We need 20,000 a year of the load-carrying body of a quick release pin, which fills an 8 H11 hole through a 25 mm stack and may reach 31 mm below the seat of its knob. Measured from that seat, two opposed 3 mm balls lie 26.5 mm below, their centres moving between 3.25 and 2.40 mm off the axis, and must never fall out; a hardened 3.5 mm spindle slides through the middle, its end reaching 30.1 mm below and staying covered; the knob has an M7 x 0.75 thread 8.5 mm deep; and a spring of 4.8 mm inside and 6 mm outside diameter stands 7 mm above the seat, where a 4.5 mm button skirt also lands. Each ball pulls with 890 N toward the tip, and the pin should survive 38 kN in double shear, shared with the spindle, outdoors and without oil.

The balls have to be shut in after they are fitted, so the metal round their holes must yield without splitting. That points to 304 bright bar, turned, cross-drilled, reamed and ground to 7.94 mm, then passivated.

Each ball hole is 3.05 mm. A ring punch 3.6 mm across and 0.45 mm deep leans its rim inward to 2.72 mm along the pin. Across the pin the mouth is only about 2.92 mm, because the round surface falls away.

The 3.6 mm bore gives the spindle 0.1 mm of clearance and leaves 39.3 mm² of section. At 0.6 × 600 MPa that is 28 kN in double shear, so the spindle must carry the rest, and a test must show it.

A 7 mm stud takes the knob, with a 1.5 mm relief so that the knob seats on the shoulder. The pull there gives 1780/17.2 = 104 MPa. The stud's flat end seats the spring and stops the button. The tip tapers to 6.5 mm to find the hole.

CAD program (CadQuery, mm):

```python
"""Shank. Heights are measured up from its tip; the knob's seat is at KNOB_Z."""

from math import radians, tan
import cadquery as cq

SHANK_D = 7.94  # fits a hole of 8 H11 (ISO 286)
KNOB_Z = 30.2  # the shoulder that the knob is screwed against; gives a grip of 25.0 to 25.5
THREAD_D, THREAD_P, STUD_L = 7, 0.75, 7  # M7 x 0.75 (ISO 261), inside the knob
RELIEF_D, RELIEF_W, STUD_EDGE = 5.9, 2 * THREAD_P, 0.5
SHANK_L = KNOB_Z + STUD_L
TIP_L, TIP_D = 1.3, 6.5
BORE_D = 3.6
EDGE = 0.2
BALL_D, BALL_Z = 3, 3.7
BALL_HOLE_D = 3.05  # reamed H7, behind the lip
LIP_ANGLE = 20
STAKE_D, STAKE_DEPTH, STAKE_ANGLE = 3.6, 0.45, 25  # a ring wide and deep enough to yield the lip's metal
SPINDLE_D = 3.5
BALL_Y = (SPINDLE_D + BALL_D) / 2


def staked_hole():
    """A ball's hole after staking: a ring punch cuts in round it, and its inner flank leans the rim over the ball as a lip."""
    hole, ring, top = BALL_HOLE_D / 2, STAKE_D / 2, SHANK_D / 2 + EDGE
    lip_y, cut_y = BALL_Y + hole * tan(radians(LIP_ANGLE / 2)), SHANK_D / 2 - STAKE_DEPTH
    return (
        cq.Workplane("XY", origin=(0, 0, BALL_Z))
        .polyline([(0, 0), (hole, 0), (hole, lip_y), (hole - (top - lip_y) * tan(radians(LIP_ANGLE)), top), (0, top)])
        .close()
        .polyline([(ring, cut_y), (ring, top), (ring - (top - cut_y) * tan(radians(STAKE_ANGLE)), top)])
        .close()
        .revolve(360, (0, 0, 0), (0, 1, 0))
    )


staked = True

r, bore, stud, relief = SHANK_D / 2, BORE_D / 2, THREAD_D / 2, RELIEF_D / 2
shank = (
    cq.Workplane("XZ")
    .polyline([
        (bore, 0), (TIP_D / 2, 0), (r, TIP_L), (r, KNOB_Z),
        (relief, KNOB_Z), (relief, KNOB_Z + RELIEF_W), (stud, KNOB_Z + RELIEF_W),
        (stud, SHANK_L - STUD_EDGE), (stud - STUD_EDGE, SHANK_L), (bore, SHANK_L),
    ])
    .close()
    .revolve(360, (0, 0, 0), (0, 1, 0))
)
if staked:
    for turn in (0, 180):
        shank = shank.cut(staked_hole().rotate((0, 0, 0), (0, 0, 1), turn))
else:
    shank = shank.cut(
        cq.Workplane("XZ", origin=(0, 0, BALL_Z)).circle(BALL_HOLE_D / 2).extrude(SHANK_D, both=True)
    )

result = shank
```
